Copper at up to 600 V lies in the slots of an earthed steel core. Please design the insulation between them, 12 pieces a motor and 12,000 a year.

Heights are from the core's working face. The slot is 8.04 mm wide, with its floor at 26 mm and 0.8 mm corner radii. An insulating strip of phenolic laminate closes it below, with its top at 2.1 mm. The coil leg is 7.14 mm wide and 23.45 mm high. It is straight for 105 mm, centred on the 100 mm long core, and then bends away.

Leg and insulation go into the slot together, from the open side, past steel edges. Resin is cast round everything later and must reach the wires. The copper may reach 120 °C, and its heat leaves through this part.

The slot leaves 8.04 - 7.14 = 0.9 mm for insulation and play together. Aramid paper card of 0.2 mm takes 0.4 mm of that, leaving 0.25 mm a side for the coil. It bears the heat, and it is thin enough to let the heat through to the iron.

The blank is die-cut and creased hot into a sleeve round the leg. Its closed side faces the slot's floor, so it goes in first and shields the wire from the steel edges. Two flaps fold under the leg and rest on the closing strip. The 1.5 mm gap between them lets resin in.

It is 105 mm long and so stands 2.5 mm out past the iron at each end, where copper and the core's sharp edge would otherwise be closest. It stops where the coil starts to bend. The outer creases have the slot's 0.8 mm radius.

CAD program (FreeCAD, mm):

```python
"""Slot liner."""

from math import radians, sin

import FreeCAD as App
import Part
from FreeCAD import Vector

SHEET = 0.5
SHEETS = 200
STACK = SHEET * SHEETS
SLOT_DEPTH = 26
WEDGE_Z = 1.6
WEDGE_T = 0.5
WIRE_PITCH = 1.34
LAYERS = 6
NEST = WIRE_PITCH * sin(radians(60))
PLAY = 0.25
LINER, LINER_OUT, LINER_R, LINER_GAP = 0.2, 2.5, 0.6, 1.5  # thickness, overhang past the iron, crease, gap between its flaps
BUILD = WIRE_PITCH + (LAYERS - 1) * NEST
LINED_W, LINER_Z, LINER_L = BUILD + 2 * PLAY, WEDGE_Z + WEDGE_T, STACK + 2 * LINER_OUT
SLOT_W, SLOT_R = LINED_W + 2 * LINER, LINER_R + LINER


def rounded_box(width, bottom, top, radius):
    """As long as the liner, with its four long edges rounded."""
    box = Part.makeBox(width, LINER_L, top - bottom, Vector(-width / 2, -LINER_L / 2, bottom))
    long_edges = [e for e in box.Edges if abs(e.tangentAt(e.FirstParameter).y) > 0.99]
    return box.makeFillet(radius, long_edges)


def make_liner():
    """Folded round a leg of the coil, so that its closed side leads the coil into the slot."""
    inside = rounded_box(LINED_W, LINER_Z + LINER, SLOT_DEPTH - LINER, LINER_R)
    gap = Part.makeBox(LINER_GAP, LINER_L, SLOT_DEPTH / 2, Vector(-LINER_GAP / 2, -LINER_L / 2, 0))
    return rounded_box(SLOT_W, LINER_Z, SLOT_DEPTH, SLOT_R).cut(inside).cut(gap)


result = make_liner()
Part.show(result)
```
